Turning this ring with a fingertip opens and closes the slit of a light projector. Datum: the 40 mm steel plate on which it turns.

- Inside stands a fixed guide, 25 mm across, with a foot 32 mm wide and 1.8 mm high.
- Two slides leave the guide on opposite sides. Each ends in a nose of 3.5 mm radius, up to 6 mm high. Springs push them outward with up to 1.1 N each. The nose centres must move together from 11.5 to 14.6 mm off the axis, evenly, over 100 degrees of turn.
- A 2.5 x 6 mm dowel in the ring, 14.7 mm off the axis, hangs down to 0.3 mm above the plate, into a gap in the foot that limits the turn. The slides must never be the stop.
- A wave washer, 25.3 x 27.8 mm, presses on top with 3 N, under a fixed face at 8.2 mm.

The setting must hold when released. 1,000 a year.

The ring is turned from aluminium, 41 mm across and 7.9 mm high, with 134 fine teeth for the fingertip. Two equal cam lobes are milled from below, 6.2 mm deep, so the noses fit inside under a closed top. As the lobes are half a turn apart, both slides move alike.

Each lobe runs at least 5 degrees past the working range, so the dowel meets its stop first. The dowel is pressed into a 2.48 mm hole from below. Outside the lobes, about 1.6 mm of wall remains under the teeth.

The springs try to turn the ring with 2 x 1.1 N x 3.1 mm / 1.75 rad = 4 N mm. The washer's friction, at a coefficient of 0.1 on mean radii of 13 and 18 mm, resists with 9 N mm, so the setting holds.

A 25.08 mm bore runs on the guide, and a shallow recess on top centres the washer. It is anodised, with the dowel's hole plugged to keep its fit.

The model, in CadQuery:

```python
"""Slit ring."""

from math import atan2, cos, degrees, pi, radians, sin, tan
import cadquery as cq

PIN_HOLE = 2.48
COLLAR_R = 20.5
RING_H = 7.9
GUIDE_R = 12.5
SLIDE_W = 7
NOSE_X = 11.45
GUIDE_FOOT_R = 16
GUIDE_FOOT_T = 1.8
SLIT = (0.1, 6.3)
CAM_TURN = 100
CAM_DEPTH = 6.2
CAM_SPARE = 6
RING_PIN_R = 14.7
RING_PIN_Z = 0.3
RING_PIN_L = 6
SLIT_HALF = sum(SLIT) / 4
RING_BORE, RING_SEAT, RING_RECESS = GUIDE_R + 0.04, RING_H - 0.55, GUIDE_FOOT_T + 0.2
RING = [(GUIDE_FOOT_R + 0.2, 0), (COLLAR_R - 0.3, 0), (COLLAR_R, 0.3), (COLLAR_R, RING_H - 0.8), (COLLAR_R - 0.8, RING_H),
        (14, RING_H), (14, RING_SEAT), (RING_BORE, RING_SEAT), (RING_BORE, RING_RECESS), (GUIDE_FOOT_R + 0.2, RING_RECESS)]
SERRATION = (COLLAR_R, 0, RING_H, 134)  # r, from, to, teeth
MODULE = 0.3
FLANK = 25


def polar(r, angle):
    return cq.Vector(r * cos(radians(angle)), r * sin(radians(angle)))


def serration():
    """The gaps of a finger grip's fine, straight teeth."""
    r, z0, z1, count = SERRATION
    flank = [(t * MODULE, MODULE * (pi / 4 + t * tan(radians(FLANK)))) for t in (-1.25, 1.1)]
    gap = (
        cq.Workplane("XY", origin=(0, 0, z0))
        .polyline([(x, -y) for x, y in flank] + flank[::-1])
        .close()
        .extrude(z1 - z0)
        .val()
    )
    return (
        cq.Workplane("XY")
        .polarArray(r - MODULE, 90 + 180 / count, 360, count)
        .eachpoint(lambda loc: gap.moved(loc))
    )


def cam_lobe():
    """The room that the nose of a slide sweeps, and a little more at each end."""
    path = [polar(NOSE_X + w / 2, a) for w, a in ((SLIT[0], -CAM_TURN / 2), (2 * SLIT_HALF, 0), (SLIT[1], CAM_TURN / 2))]
    centre = cq.Edge.makeThreePointArc(*path).arcCenter()
    r, half = (path[1] - centre).Length, SLIDE_W / 2
    first, last = path[0] - centre, path[2] - centre
    a0 = degrees(atan2(first.y, first.x)) - CAM_SPARE
    a1 = degrees(atan2(last.y, last.x)) + CAM_SPARE
    start, end = centre + polar(r, a0), centre + polar(r, a1)
    side = polar(half, a1 + 90)
    inner = start - polar(half, a0)
    # the inner end of the outline lies in the open bore
    return (
        cq.Workplane("XY")
        .moveTo(inner.x, inner.y)
        .threePointArc(start + polar(half, a0 - 90), start + polar(half, a0))
        .threePointArc(centre + polar(r + half, (a0 + a1) / 2), end + polar(half, a1))
        .threePointArc(end + polar(half, a1 + 45), end + side)
        .lineTo(*(centre + polar(0.4 * r, a1) + side).toTuple()[:2])
        .close()
        .extrude(CAM_DEPTH)
    )


ring = cq.Workplane("XZ").polyline(RING).close().revolve(360, (0, 0, 0), (0, 1, 0))
ring = ring.cut(serration())

lobe = cam_lobe()
ring = ring.cut(lobe).cut(lobe.rotate((0, 0, 0), (0, 0, 1), 180))

pin_hole = (
    cq.Workplane("XY")
    .center(0, RING_PIN_R)
    .circle(PIN_HOLE / 2)
    .extrude(RING_PIN_Z + RING_PIN_L + 0.5)
)
ring = ring.cut(pin_hole)

result = ring
```
